An underwater vehicle hangs from its tether when it leaves the water. This part is the seat for the tether's termination, and takes 5,300 N straight up.

The datum is its underside, on the axis. It stands on a swivelling fork with a ring 128 mm across and a 70 mm bore, through which the tether's tail passes. The ring has M8 threads on a 52 mm radius, at 45°, 90°, 135°, 225°, 270° and 315°.

The termination is flat, 205 mm across, and lies on top. It is held by six M8 screws on an 85 mm radius, the first at 45°, which run into an 8 mm threaded ring beneath your part. That ring has a bore of 140 mm. Without a tether, short screws keep it in place. No screw head may stand above the top face. Salt water; five a year.

The tether pulls at a radius of 85 mm and the fork holds at 52 mm, so the part bends like a dish. The moment at the inner screws is 5,300 × 0.033 = 175 N m. Their countersinks leave about 219 mm of the circle, and at 12 mm thick that gives 6 × 175,000 / (219 × 144) = 33 MPa. 6061-T6 yields at about 240 MPa, which leaves room for a jerk on the tether.

The top must stay flat for the termination. The inner six screws are therefore countersunk. The outer six holes have counterbores 8 mm deep, which hide the short screws' heads and leave 4 mm of floor over the threaded ring.

The bore is 70 mm, like the fork's. Its upper edge has a 2 mm chamfer, so that it doesn't cut the tether's tail. A round plate with a bore is turned, and the holes follow. It is anodised black.

The part in OpenSCAD (millimetres):

```openscad
// Tether flange.

$fn = 96;

CLEAR_8 = 9;  // clearance hole
SEAT_8 = 15;  // counterbore for socket head
FLANGE_D = 205;
FLANGE_BORE = 70;
FLANGE_T = 12;
FLANGE_IN_R = 52;
FLANGE_OUT_R = 85;
FLANGE_IN_ANGLES = [45, 90, 135, 225, 270, 315];
FLANGE_SINK = 8;
FLANGE_OUT_ANGLES = [for (k = [0:5]) 45 + k * 60];
CHAMFER = 2;
COUNTERSINK_R = 9;
eps = 0.01;

// Places its children at each angle on a circle about z.
module ring_of(radius, angles) {
    for (a = angles)
        rotate([0, 0, a])
            translate([radius, 0, 0])
                children();
}

module flange_body() {
    r = FLANGE_D / 2;
    bore = FLANGE_BORE / 2;
    rotate_extrude($fn = 288)
        polygon([
            [bore, 0],
            [r, 0],
            [r, FLANGE_T - CHAMFER],
            [r - CHAMFER, FLANGE_T],
            [bore + CHAMFER, FLANGE_T],
            [bore, FLANGE_T - CHAMFER]
        ]);
}

module through_hole(d) {
    translate([0, 0, -eps])
        cylinder(d = d, h = FLANGE_T + 2 * eps);
}

// 90 degree countersink, open at the top of the flange.
module countersunk() {
    sink = COUNTERSINK_R - CLEAR_8 / 2;
    through_hole(CLEAR_8);
    translate([0, 0, FLANGE_T - sink])
        cylinder(r1 = CLEAR_8 / 2, r2 = COUNTERSINK_R + eps, h = sink + eps);
}

module counterbored() {
    through_hole(CLEAR_8);
    translate([0, 0, FLANGE_T - FLANGE_SINK])
        cylinder(d = SEAT_8, h = FLANGE_SINK + eps);
}

difference() {
    flange_body();
    ring_of(FLANGE_IN_R, FLANGE_IN_ANGLES) countersunk();
    ring_of(FLANGE_OUT_R, FLANGE_OUT_ANGLES) counterbored();
}
```
